This key works a small lock in a polished box with brass fittings, and it should look like them. It turns on a fixed pin, 3.1 mm thick and 7.6 mm long, that rises from a flat collar; distances count from that collar. The key enters through a hole 5.4 mm across with a slot 2.6 mm wide, which reaches 7.4 mm from the axis. Behind this hole it may turn in the space from 0 to 5.65 mm. There it must push a lever, lying from 0.15 to 2.15 mm, out to a radius of 7.1 mm, and drive a bolt, from 2.4 to 5.4 mm, by a notch in its edge. Turned too far, it meets that edge 4 mm from the axis, and someone may then apply 1 N m. The box's face is 11.9 mm from the collar. One goes with each of 200 boxes a year.

Forcing decides the material. The bit meets the bolt about 5.3 mm out, so 1 N m becomes 190 N, and the bit's root, 5.2 x 2 mm, bends to about 175 MPa. Cast brass gives way near 120 MPa. The key is therefore investment cast in 42CrMo4 steel and brass plated for its looks.

The barrel is 4.8 mm thick, 0.3 mm clear of the hole all round. Its pipe is 3.2 mm wide and 10 mm deep, so the end reaches the collar before the pin bottoms. That leaves a 0.8 mm wall, whose strength under the bit is to be tested.

The bit reaches 7.1 mm, as the lever needs, and is 5.2 mm long, so it works lever and bolt together and still turns under the hole's plate. Pipe and bit are machined after casting.

At 51 mm overall, about 39 mm stands out of the box, ending in a 20 mm ring for the fingers.

The model, in CadQuery:

```python
"""Key."""

import cadquery as cq

KEY_D, KEY_L, PIPE_D, PIPE_DEPTH, BIT_R, BIT_W, BIT_L, BOW_D, BOW_WIRE = 4.8, 51, 3.2, 10, 7.1, 2, 5.2, 20, 3


def key_casting():
    r, neck = KEY_D / 2, KEY_L - BOW_D + BOW_WIRE / 2
    shank = cq.Workplane("XY").circle(r).extrude(neck)
    collar = cq.Workplane(obj=cq.Solid.makeTorus(r - 0.3, 1.2)).translate((0, 0, neck - 4))
    bow = (
        cq.Workplane(obj=cq.Solid.makeTorus((BOW_D - BOW_WIRE) / 2, BOW_WIRE / 2))
        .rotate((0, 0, 0), (0, 1, 0), 90)
        .translate((0, 0, KEY_L - BOW_D / 2))
    )
    bit = cq.Workplane("XY").center(0, -BIT_R / 2).slot2D(BIT_R, BIT_W, 90).extrude(BIT_L)
    return shank.union(collar).union(bow).union(bit)


pipe = cq.Workplane("XY").circle(PIPE_D / 2).extrude(PIPE_DEPTH)
key = key_casting().cut(pipe)

result = key
```
